This part joins one arm of a quadcopter to its body. Distances are from the aircraft's centre, along the arm's axis.

- Arm: carbon tube, 16 mm outside and 14 mm inside. Its end is at 69 mm, with a vertical 2.4 mm cross hole at 93 mm.
- Body: two plates 1.5 mm thick, 30 mm apart, with the arm midway. M3 clearance holes at 53 and 68.5 mm, 10.5 mm either side of the axis, for M3 x 8 screws. The plates end at about 75 mm.
- Screw heads inside the bay leave 14.8 mm either side of the axis.
- Load: 20 N upward at 250 mm, varying in flight.
- Three 4 mm motor leads pass from the tube into the bay.
- The tube must not turn or pull out, even if its grip relaxes, yet must be changed with hand tools while the plates stay closed.
- Outdoors; 12,000 a year.

The volume pays for a mould with slides, and PA6-GF30 keeps the part light. The plates take the bending best as push and pull, so four prongs reach inboard to them, two up and two down. Brass inserts sit in 7.5 mm deep holes. The leads leave through the 14 mm space between the prongs.

Outside the plates a sleeve grips the tube, which lies 28 mm deep against a shoulder. Two slits let four M3 screws close the sleeve, so the tube changes without opening the body. The slits start 2.5 mm from the wall: the bending, 20 × 178 = 3,560 N·mm at the wall, then meets a whole ring, blended in with a 2 mm radius.

Nylon relaxes, so a tapped boss underneath takes a dog-point screw into the tube's cross hole. The hole above takes a setting pin.

The blend is the critical place and needs a fatigue test.

The model, in FreeCAD:

```python
"""Root block. X runs outward along the arm's axis from the front face of the wall, 72 mm from the aircraft's centre; Z is up."""

import FreeCAD as App
import Part
from FreeCAD import Vector
from math import atan2, cos, degrees, radians, sin, sqrt, tan

TUBE_D, TUBE_BORE = 16, 14
SEAT_D = 16.1  # the tube slides into its sleeve
ARM_START = 69
DRAFT, FINE_DRAFT, SHUT_DRAFT = 1, 0.6, 3
SIDES = (1, -1)
THREAD_D = 3
TAP_DRILL = 2.5
CLEAR_D = 3.4
INSERT_D = 4
BAY_H = 30
CORNER_R = 1
BLOCK_SCREW_XS, BLOCK_SCREW_Y = (53, 68.5), 10.5
SLIT_W = 0.9  # at its closed end; it widens by its draft
SLEEVE_R, BAND_R, BAND_L = 9.8, 10.1, 7.5
EAR_Y, EAR_OUT, EAR_W, EAR_TOP, EAR_R, EDGE_R = 12, 16.3, 7.8, 4.7, 3, 0.5
LEDGE_Y, LEDGE_BLEND = 10.4, 0.9
EAR_BLEND, BLEND_Y, BLEND_ANGLE, BLEND_INSET, SPOT_D = 1.5, 9.8, 42, 0.7, 5.9  # the blend from ears to sleeve, and its relief for a screw head
LOCK_BOSS_D, LOCK_BOSS_TOP = 6, 10.8
LEAD_IN = 0.4
ROOT_X, ROOT_L = 72, 25
ROOT_EARS = (11, 21)
ROOT_SLIT_END, ROOT_BLEND = 2.5, 2
ROOT_STOP = ARM_START - ROOT_X  # a shoulder in the collar
PRONG_W, PRONG_L = 7, 22.5
WALL_T, WALL_H, WAIST_T = 3, 10, 2.2
GAP_H, GAP_SLOPE, PRONG_TIP_R = 9, 3.5, 2  # the opening between upper and lower prongs
PRONG_WINDOW_X, PRONG_WINDOW_Z, PRONG_WINDOW_L, PRONG_WINDOW_H = -11.5, 10.3, 7, 4.4
COLLAR_L = 7
BLOCK_HOLE = 7.5  # depth

ORIGIN, X, Y, Z = Vector(0, 0, 0), Vector(1, 0, 0), Vector(0, 1, 0), Vector(0, 0, 1)


def both_sides(half):
    """An outline from its half on the + side."""
    return [*half, *((x, -y) for x, y in reversed(half))]


def polygon(points):
    """A closed wire."""
    return Part.makePolygon([*points, points[0]])


def turned(outline):
    """A solid of revolution about X, from its outline in XY."""
    return Part.Face(polygon([Vector(x, y, 0) for x, y in outline])).revolve(ORIGIN, X, 360)


def across(outline, reach):
    """A prism along Y, from its outline in XZ."""
    face = Part.Face(polygon([Vector(x, -reach, z) for x, z in outline]))
    return face.extrude(Vector(0, 2 * reach, 0))


def drafted(corners, height, angle):
    """A block that stands on XY and narrows upwards. Its corners (x, y, radius) are square and run counterclockwise."""
    inset, up = height * tan(radians(angle)), Vector(0, 0, height)
    points = [Vector(x, y, 0) for x, y, r in corners]
    base, top, rounds, hollows = [], [], [], []
    for i, (p, (x, y, r)) in enumerate(zip(points, corners)):
        u = (p - points[i - 1]).normalize()
        v = (points[(i + 1) % len(points)] - p).normalize()
        in_u, in_v = Vector(-u.y, u.x, 0) * inset, Vector(-v.y, v.x, 0) * inset
        if r == 0:
            base.append(p)
            top.append(p + in_u + in_v + up)
            continue
        # the straight-sided core runs through the centre of the rounding, a sector of a cone does the rest
        centre = p + (v - u) * r
        base += [p - u * r, centre, p + v * r]
        top += [p - u * r + in_u + up, centre + up, p + v * r + in_v + up]
        convex = u.cross(v).z > 0
        first = v * -1 if convex else u
        sector = Part.makeCone(r, r - inset if convex else r + inset, height, centre, Z, 90)
        sector.rotate(centre, Z, degrees(atan2(first.y, first.x)))
        (rounds if convex else hollows).append(sector)
    body = Part.makeLoft([polygon(base), polygon(top)], True, True)
    if rounds:
        body = body.fuse(rounds)
    if hollows:
        body = body.cut(hollows)
    return body.removeSplitter()


def rectangle(x0, x1, y):
    """The corners of a sharp rectangle, symmetrical about X."""
    return [(x0, -y, 0), (x1, -y, 0), (x1, y, 0), (x0, y, 0)]


BLOCK_SCREWS = [(x, s * BLOCK_SCREW_Y) for x in BLOCK_SCREW_XS for s in SIDES]


def ear_screws(ears):
    return [(x, s * EAR_Y) for x in ears for s in SIDES]


def tube_seat(stop, mouth, d, past=1):
    """The room of a tube along X from x = stop, with a lead-in where it enters at x = mouth; it runs on past the mouth."""
    r = d / 2
    return turned([(stop, 0), (mouth + past, 0), (mouth + past, r + LEAD_IN), (mouth, r + LEAD_IN),
                   (mouth - LEAD_IN, r), (stop, r)])


def ear_bar(places, width, corner_r):
    """Clamp ears on both sides of a tube along X, with a ledge from one pair to the next."""
    x0, x1 = places[0] - width / 2, places[0] + width / 2
    x2, x3 = places[1] - width / 2, places[1] + width / 2
    bar = drafted([
        (x0, -EAR_OUT, corner_r), (x1, -EAR_OUT, corner_r),
        (x1, -LEDGE_Y, LEDGE_BLEND), (x2, -LEDGE_Y, LEDGE_BLEND),
        (x2, -EAR_OUT, corner_r), (x3, -EAR_OUT, corner_r),
        (x3, EAR_OUT, corner_r), (x2, EAR_OUT, corner_r),
        (x2, LEDGE_Y, LEDGE_BLEND), (x1, LEDGE_Y, LEDGE_BLEND),
        (x1, EAR_OUT, corner_r), (x0, EAR_OUT, corner_r),
    ], EAR_TOP, DRAFT)
    bar = bar.makeFillet(EDGE_R, [e for e in bar.Edges if abs(e.CenterOfMass.z - EAR_TOP) < 0.01])

    # a blend carries the ears into the sleeve; it is cut back for the screw heads
    x = x0 + BLEND_INSET
    centre = Vector(x, BLEND_Y, EAR_TOP + EAR_BLEND)

    def on_arc(angle):
        return centre + Vector(0, cos(radians(angle)), sin(radians(angle))) * EAR_BLEND

    start = Vector(x, BLEND_Y, EAR_TOP)
    end_angle = -90 - BLEND_ANGLE
    end = on_arc(end_angle)
    toe = Part.Arc(start, on_arc(-90 - BLEND_ANGLE / 2), end).toShape()
    heel = end + Vector(0, sin(radians(end_angle)), -cos(radians(end_angle))) * (2 * EAR_BLEND)
    rest = Part.makePolygon([end, heel, Vector(x, 0, heel.z), Vector(x, 0, EAR_TOP - 1),
                             Vector(x, BLEND_Y, EAR_TOP - 1), start])
    blend = Part.Face(Part.Wire([toe] + rest.Edges)).extrude(Vector(x3 - x0 - 2 * BLEND_INSET, 0, 0))
    bar = bar.fuse([blend, blend.mirror(ORIGIN, Y)])
    bar = bar.cut([Part.makeCylinder(SPOT_D / 2, EAR_TOP, Vector(sx, sy, EAR_TOP)) for sx, sy in ear_screws(places)])
    return bar.removeSplitter()


def half_sleeve(start, end, ears, band_at, lock_x, end_draft, hole_d):
    """The outside of a tube clamp on one side of the parting."""
    half = turned([(start, 0), (end, 0), (end, BAND_R), (band_at, BAND_R), (band_at, SLEEVE_R), (start, SLEEVE_R)])
    half = half.common(drafted(rectangle(start, end, EAR_OUT), LOCK_BOSS_TOP, end_draft))
    boss_r = LOCK_BOSS_D / 2
    boss = Part.makeCone(boss_r + EAR_TOP * tan(radians(SHUT_DRAFT)), boss_r, EAR_TOP,
                         Vector(lock_x, 0, LOCK_BOSS_TOP - EAR_TOP))
    half = half.fuse([boss, ear_bar(ears, EAR_W, EAR_R)])
    return half.cut([Part.makeCylinder(hole_d / 2, 2 * EAR_TOP, Vector(x, y, -1)) for x, y in ear_screws(ears)])


def sleeve(start, end, ears, band_at, lock_x, tapped, end_draft=DRAFT):
    """A tube clamp along X, still without its bore and slits; its inserts and its lock screw lie underneath."""
    upper = half_sleeve(start, end, ears, band_at, lock_x, end_draft, CLEAR_D)
    lower = half_sleeve(start, end, ears, band_at, lock_x, end_draft, INSERT_D)
    lower.rotate(ORIGIN, X, 180)
    clamp = upper.fuse(lower)
    clamp = clamp.cut(Part.makeCylinder(TAP_DRILL / 2, 4 * LOCK_BOSS_TOP, Vector(lock_x, 0, -2 * LOCK_BOSS_TOP)))
    if tapped:
        clamp = clamp.cut(Part.makeCylinder(THREAD_D / 2, LOCK_BOSS_TOP, Vector(lock_x, 0, -LOCK_BOSS_TOP)))
    return clamp


def slits(closed_end, open_end, reach=EAR_OUT + 1):
    """Both slits of a sleeve, round at their closed end."""
    length = open_end - closed_end
    cut = across(both_sides([(closed_end, SLIT_W / 2),
                             (open_end, SLIT_W / 2 + length * tan(radians(FINE_DRAFT)))]), reach)
    return cut.makeFillet(LEAD_IN, [e for e in cut.Edges
                                    if e.Length > 2 * reach - 0.01 and abs(e.CenterOfMass.x - closed_end) < 0.01])


def root_seat(past=1):
    return tube_seat(ROOT_STOP, ROOT_L, SEAT_D, past)


def prong_gap(reach=PRONG_L + 1):
    """The tapered opening between upper and lower prongs."""
    tip = (-PRONG_L, GAP_H / 2 + (PRONG_L - WAIST_T) * tan(radians(GAP_SLOPE)))
    top = tip[1] + PRONG_TIP_R + 1
    gap = across(both_sides([(-WAIST_T, GAP_H / 2), tip, (-PRONG_L, top), (-reach, top)]), EAR_OUT)
    return gap.makeFillet(PRONG_TIP_R, [e for e in gap.Edges
                                        if e.Length > 2 * EAR_OUT - 0.01
                                        and abs(e.CenterOfMass.x + PRONG_L) < 0.01
                                        and abs(e.CenterOfMass.z) < top - 1])


def prong_windows(side, reach=PRONG_W + 1):
    """The windows of the two prongs on one side."""
    r = PRONG_WINDOW_H / 2
    wide_r = r + reach * tan(radians(DRAFT))
    x = PRONG_WINDOW_L / 2 - r
    middle = Part.makeLoft([
        polygon([Vector(-x, -r, 0), Vector(x, -r, 0), Vector(x, r, 0), Vector(-x, r, 0)]),
        polygon([Vector(-x, -wide_r, reach), Vector(x, -wide_r, reach), Vector(x, wide_r, reach), Vector(-x, wide_r, reach)]),
    ], True, True)
    ends = []
    for s in SIDES:
        end = Part.makeCone(r, wide_r, reach, Vector(s * x, 0, 0), Z, 180)
        end.rotate(Vector(s * x, 0, 0), Z, -90 * s)
        ends.append(end)
    slot = middle.fuse(ends).removeSplitter()
    slot.rotate(ORIGIN, X, -90 * side)
    inner_face = side * (BLOCK_SCREW_Y - PRONG_W / 2)
    return [slot.translated(Vector(PRONG_WINDOW_X, inner_face, s * PRONG_WINDOW_Z)) for s in SIDES]


def collar_bore(reach=COLLAR_L):
    """The way of the motor leads, from the tube's end into the bay."""
    r = TUBE_BORE / 2
    return Part.makeCone(r, r + reach * tan(radians(FINE_DRAFT)), reach, Vector(ROOT_STOP, 0, 0), Vector(-1, 0, 0))


def root_blend():
    """The fillet from the sleeve into the front wall."""
    wall = -WALL_H * tan(radians(DRAFT))
    toe, rim = wall + ROOT_BLEND, SLEEVE_R + ROOT_BLEND
    start, end = Vector(toe, SLEEVE_R, 0), Vector(wall, rim, 0)
    middle = Vector(toe - ROOT_BLEND / sqrt(2), rim - ROOT_BLEND / sqrt(2), 0)
    lines = Part.makePolygon([end, Vector(wall, TUBE_D / 2, 0), Vector(toe, TUBE_D / 2, 0), start])
    profile = Part.Wire(lines.Edges + [Part.Arc(start, middle, end).toShape()])
    blend = Part.Face(profile).revolve(ORIGIN, X, 360)
    return blend.common(Part.makeBox(2 * ROOT_L, 2 * EAR_OUT, 2 * WALL_H, Vector(-ROOT_L, -EAR_OUT, -WALL_H)))


tapped = True

# prongs and front wall, drafted both ways from the middle
inner, outer = BLOCK_SCREW_Y - PRONG_W / 2, BLOCK_SCREW_Y + PRONG_W / 2
tip_r = PRONG_W / 2 - EDGE_R
prong = drafted([(-PRONG_L, inner, tip_r), (0, inner, 0), (0, outer, CORNER_R), (-PRONG_L, outer, tip_r)],
                BAY_H / 2, FINE_DRAFT)
wall = drafted(rectangle(-WALL_T, 0, BLOCK_SCREW_Y), WALL_H, FINE_DRAFT)
upper = prong.fuse([prong.mirror(ORIGIN, Y), wall])
block = upper.fuse(upper.mirror(ORIGIN, Z)).removeSplitter()
block = block.cut(prong_gap())
for side in SIDES:
    block = block.cut(prong_windows(side))

# collar round the tube's inner end
collar_l = COLLAR_L - WAIST_T
collar = Part.makeCone(SLEEVE_R, SLEEVE_R - collar_l * tan(radians(DRAFT)), collar_l,
                       Vector(-WAIST_T, 0, 0), Vector(-1, 0, 0))
block = block.fuse(collar).fuse(root_blend()).removeSplitter()

# the sleeve grows out of the wall as a whole ring, and is slit beyond its blend
block = block.fuse(sleeve(-1, ROOT_L, ROOT_EARS, ROOT_L - BAND_L, ROOT_EARS[1], tapped))
block = block.cut(root_seat())
block = block.cut(collar_bore())
block = block.cut(slits(ROOT_SLIT_END, ROOT_L + 1))

# cored holes for the inserts of both plates
block = block.cut([Part.makeCylinder(INSERT_D / 2, BLOCK_HOLE, Vector(x - ROOT_X, y, side * BAY_H / 2), Vector(0, 0, -side))
                   for side in SIDES for x, y in BLOCK_SCREWS])

result = block
Part.show(result)
```
